Six million of these sheets a year, 100 in each motor, make the 50 mm iron stack of a ten-pole servo motor that runs at 3000 rpm and up to 5000. The stack is held only by a shrink fit in an aluminium housing bored 54 H6 that reaches about 100 C, and must pass 3.82 N m; inside turns a rotor 28.4 mm across. Twelve coils, each of 50 turns of 0.55 mm wire, must go on densely over 0.19 mm film, and an end cap's 1.4 mm peg enters the stack at 25.3 mm radius in line with each coil.

Ten poles reverse the flux at 250 Hz at 3000 rpm, so plain steel would run hot. M400-50A at 0.5 mm makes the stack from 100 sheets, and a progressive die suits the number.

Dense coils need open access, which a closed ring with 2.2 mm slot mouths doesn't give. So the yoke is sheared behind every slot up to a relief, leaving a 0.55 mm bridge at the rim. One relief is open to the outside. The stack unrolls on eleven hinges, is wound, then shut and welded in that groove. Opening by 30 degrees stretches a bridge by 0.55 x 0.52 / (2 x 1.5), about 10%, which this strip can bear.

Teeth are 4.4 mm wide, and the 29.2 mm bore leaves a 0.4 mm gap. The rim is 54.09 mm: heat opens the fit by about 0.05 mm, and the overlap must outlast that. Holes of 1.5 mm take the pegs.

The model, in CadQuery:

```python
"""Stator lamination. Behind each slot the yoke is sheared as far as a relief, which leaves a thin bridge at the rim; one relief is open, as a groove.
The bonded stack unrolls on these eleven hinges and is wound with its teeth side by side; then it is shut, and laser-welded along its groove."""

from math import cos, pi, radians, sin, tan
import cadquery as cq

TEETH = 12
SHEET = 0.5
STATOR_D, STATOR_BORE = 54.09, 29.2  # shrunk into the housing at 180 C
TOOTH_W, SHOE_AT, YOKE_AT, SLOT_MOUTH, SLOT_R = 4.4, 15.5, 23.8, 2.2, 0.3
HINGE_AT, HINGE_RELIEF, WELD_GROOVE = 26.25, (1.5, 0.5), 1.2
SHEAR_W = 0.02  # the sheared faces of the yoke touch, and are only drawn apart
PEG_AT = 25.3
PEG_HOLE = 1.5
HALF_SLOT = tan(pi / TEETH)


def turned(corner, angle):
    """The corner (x, y) turned about the origin."""
    (x, y), c, s = corner, cos(radians(angle)), sin(radians(angle))
    return x * c - y * s, x * s + y * c


def slot_corners():
    """One slot of the stator, between the tooth on x and the next; its mouth runs out into the bore."""
    side = SLOT_MOUTH / 2 / cos(pi / TEETH)
    inside = STATOR_BORE / 2 - 1.5
    half = [(inside, inside * HALF_SLOT - side), (SHOE_AT, SHOE_AT * HALF_SLOT - side), (SHOE_AT, TOOTH_W / 2), (YOKE_AT, TOOTH_W / 2)]
    other = [turned((x, -y), 360 / TEETH) for x, y in reversed(half)]
    return [*half, (YOKE_AT, YOKE_AT * HALF_SLOT), *other]


slot = cq.Workplane("XY").polyline(slot_corners()).close().extrude(SHEET).edges("|Z").fillet(SLOT_R).val()
slots = cq.Workplane("XY").polarArray(0, 0, 360, TEETH).eachpoint(lambda loc: slot.moved(loc), True)

lamination = (
    cq.Workplane("XY")
    .circle(STATOR_D / 2)
    .circle(STATOR_BORE / 2)
    .extrude(SHEET)
    .cut(slots)
    .polarArray(PEG_AT, 0, 360, TEETH)
    .circle(PEG_HOLE / 2)
    .cutBlind(SHEET)
    .polarArray(HINGE_AT, 180 / TEETH, 360, TEETH)
    .slot2D(*HINGE_RELIEF, 90)
    .cutBlind(SHEET)
    .polarArray((YOKE_AT + HINGE_AT) / 2, 180 / TEETH, 360, TEETH)
    .rect(HINGE_AT - YOKE_AT, SHEAR_W)
    .cutBlind(SHEET)
    .polarArray(HINGE_AT + WELD_GROOVE / 2, -180 / TEETH, 360, 1)
    .rect(WELD_GROOVE, HINGE_RELIEF[0])
    .cutBlind(SHEET)
)

result = lamination
```
